Two folding blades have to be joined to a small brushless motor. Take the motor's top face as z 0 and its shaft as the axis; sizes in mm.

The shaft is 2 thick and stands 4 above the face. Two M1.6 threads lie 5.2 either side of it, on y. The blades pivot on pins 5.4 either side, on x. Each blade has a flat eye, 6.4 across and 2.5 thick, bored 2.2, with its middle at z 4.05. The pins are steel, 2 thick and 7 long, with a flat head of 3.7 x 0.6; they mustn't work loose. Each blade must swing about 90 degrees both ways for packing.

At 15,000 rpm each blade pulls outward with 49 N. The pair lifts 1.7 N and takes 15 N mm of torque. Used outdoors in dry weather; 240,000 a year.

The blades' outward pull governs: 49 N on each pin. A fork at each end holds the pin on both sides of the eye, with 0.2 of play in height at the pin. The lower tine keeps 1.7 under the eye. Half the pull on 1.7 x 2 is about 7 MPa, which is easy for nylon.

PA6 without filler also suits the pins. Their holes are 0.03 tight, and tough nylon stretches round a press fit where a brittle plastic could crack. Each pin goes in from below and its head sinks into a recess. Once the hub is screwed down, the motor's face shuts the head in, so the pin can't fall out.

The body is 17.6 x 6.2 and 8 high, with a small boss on top. Two flat ears, 1.0 thick, take the motor screws. A bore of 2.04 centres the hub on the shaft. In the mould one side core forms each fork, and the forks widen slightly outward so that it draws.

CAD program (CadQuery, mm):

```python
"""Hub."""

import math
import cadquery as cq

BOSS_DRAFT = 0.6
MOTOR_SCREW = 1.6
PLAY = 0.2
SHAFT_D = 2
HUB_SCREW_Y = 5.2
HUB_L, HUB_W, HUB_H, EAR_T, FORK_Z, PIN_X, PIN_D = 17.6, 6.2, 8, 1, (2.7, 5.4), 5.4, 2
PIN_L, PIN_HEAD = 7, (3.7, 0.6)  # flat head rivet GB/T 872
BLADE_EYE_D = 6.4


def tan(degrees):
    return math.tan(math.radians(degrees))


def both(half):
    """A whole plan from its half at +x."""
    return [*half, *((-x, y) for x, y in reversed(half))]


def peg(d, z0, z1, x=0, y=0, lean=BOSS_DRAFT):
    """A round boss or core of diameter d at z1 that widens toward z0."""
    h = z1 - z0
    return cq.Workplane(obj=cq.Solid.makeCone(d / 2 + h * tan(lean), d / 2, h, cq.Vector(x, y, z0)))


def hub_fork(side, reach=HUB_L / 2 + 1):
    """The gap between the hub's tines at one end."""
    start = PIN_X - BLADE_EYE_D / 2 - 0.25
    gap = FORK_Z[1] - FORK_Z[0] - 0.06
    flare = 2 * (reach - start) * tan(0.55)
    return (
        cq.Workplane("YZ", origin=(start, 0, sum(FORK_Z) / 2))
        .rect(30, gap)
        .workplane(offset=reach - start)
        .rect(30 + flare, gap + flare)
        .loft(ruled=True)
        .rotate((0, 0, 0), (0, 0, 1), 90 - 90 * side)
    )


hub = cq.Workplane("XY").slot2D(HUB_L, HUB_W).extrude(HUB_H, taper=0.6)
hub = hub.faces(">Z").edges().fillet(0.6)

plan = both([(1.6, -HUB_SCREW_Y - 2.3), (2.6, -5), (6.5, -2), (6.5, 2), (2.6, 5), (1.6, HUB_SCREW_Y + 2.3)])
ears = (
    cq.Sketch()
    .polygon([*plan, plan[0]])
    .vertices()
    .fillet(0.8)
    .reset()
    .push([(0, -HUB_SCREW_Y), (0, HUB_SCREW_Y)])
    .circle(MOTOR_SCREW / 2 + 0.1, mode="s")
    .reset()
)
hub = hub.union(cq.Workplane("XY").placeSketch(ears).extrude(EAR_T))
hub = hub.union(peg(3.8, HUB_H - 0.1, HUB_H + 1.2, lean=5))
hub = hub.cut(hub_fork(1)).cut(hub_fork(-1))

# pilots on the motor's shaft
hub = hub.cut(cq.Workplane("XY").circle(SHAFT_D / 2 + 0.02).extrude(HUB_H + 2))
# the pins are 0.03 tight
hub = hub.cut(cq.Workplane("XY").pushPoints([(-PIN_X, 0), (PIN_X, 0)]).circle(PIN_D / 2 - 0.015).extrude(HUB_H + 2))
hub = hub.cut(peg(SHAFT_D, -0.1, 0.3, lean=45))
for x in (PIN_X, -PIN_X):
    hub = hub.cut(peg(PIN_HEAD[0] + PLAY, -1, HUB_H - PIN_L, x))  # the bell shuts the pins' heads in

result = hub
```
